There is an open hole in the middle of the tilt scale on our rotary table, and coolant and chips would collect in the hollow trunnion behind it. We need something to close it, 40 a year.

The scale is a steel disc. Its central hole is 20 mm in diameter and 17.5 mm long, with both mouths broken by 0.5 mm. Three screws hold the disc, and their counterbores begin 33 mm from its centre. These must stay free, because the disc is taken off to set a stop behind it. The closure itself can stay in the disc for good.

It sits where hands pass, so it should have no sharp edges. It takes nothing more than an occasional knock.

Since the closure never has to come out, a press fit is enough and no screw or thread is needed. The cap is turned from C45 bar and blackened.

Its shank is 20.04 mm in diameter, 0.04 mm tight in the hole. It is 10 mm long, so it ends inside the 17.5 mm hole, and a 0.5 mm chamfer starts it straight.

The head is 32 mm across and 3 mm thick. It covers the hole's broken edge, stops the cap at the right depth and overlaps the disc by 6 mm all round. Its rim is still 17 mm short of the screws' counterbores. A 1 mm chamfer takes the sharpness off for passing hands.

The part in OpenSCAD (millimetres):

```openscad
// Centre cap. Closes the scale's bore.

$fn = 96;

PRESS = 0.04;  // interference, on the shaft
SCALE_BORE = 20;
CENTRE_CAP_D = 32;
CENTRE_CAP_T = 3;
CENTRE_CAP_L = 10;

// A turned rod; its outer edges are broken.
module rod(outer, z0, z1, edge = 0.5) {
    r = outer / 2;
    rotate_extrude()
        polygon([[0, z0], [r - edge, z0], [r, z0 + edge], [r, z1 - edge], [r - edge, z1], [0, z1]]);
}

union() {
    rod(SCALE_BORE + PRESS, -CENTRE_CAP_L, 1);
    rod(CENTRE_CAP_D, 0, CENTRE_CAP_T, 1);
}
```
